This part carries two spray nozzles, one above the other, beside a vehicle, and lets a grower slide and turn them by hand; 600 a year. From its lower end, an arm's clamp grips the first 22 mm. The nozzles' collars are 20 mm high, and are centred at 81 and 359 mm in their usual places. All the clamps are bored 22.2 mm for a coated tube. A branch may pull at the upper nozzle with 50 N. A ribbed plug for an 18 mm bore is pressed into the top end. Rain and spray chemicals reach all of it, and the hoses run outside.

Collars that slide and turn want a smooth round post with nothing in their way, so I saw a plain 22 mm tube and drill no holes in it. It is 369 mm long, which ends it level with the top of the upper collar: the nozzle has its full grip, and no bare tube stands above it to catch branches.

The pull of 50 N acts 337 mm above the arm's clamp and gives 17 N m. On a 2 mm wall that is 17,000 / 577, about 29 MPa. I take S355 so that a harder knock still springs back, as a bent tube would jam the collars.

It is zinc plated and powder coated outside, within the 0.2 mm that the clamps allow. Neither coat reaches far into the bore, which can rust slowly. The plug sheds the rain, and what gets in drains from the lower end, which the arm's clamp leaves open. Even with half the wall gone from inside, the pull makes only 16,850 / 331, about 51 MPa.

The model, in build123d:

```python
"""Nozzle tube."""

from build123d import *

MAST_TOP = 1131
TUBE_D = 22
TUBE_WALL = 2
LINK_H = 22
LINK_Z = MAST_TOP - LINK_H
LANCE_TOP = 1478
BOTTOM = (Align.CENTER, Align.CENTER, Align.MIN)
CUT = Mode.SUBTRACT
bore = TUBE_D - 2 * TUBE_WALL
outside = TUBE_D
width = LANCE_TOP - LINK_Z
edge = 0.0

with BuildPart() as p:
    Cylinder(outside / 2, width, align=BOTTOM)
    Cylinder(bore / 2, width, align=BOTTOM, mode=CUT)
    if edge:
        chamfer(p.edges().filter_by(GeomType.CIRCLE), edge)

result = p.part
```
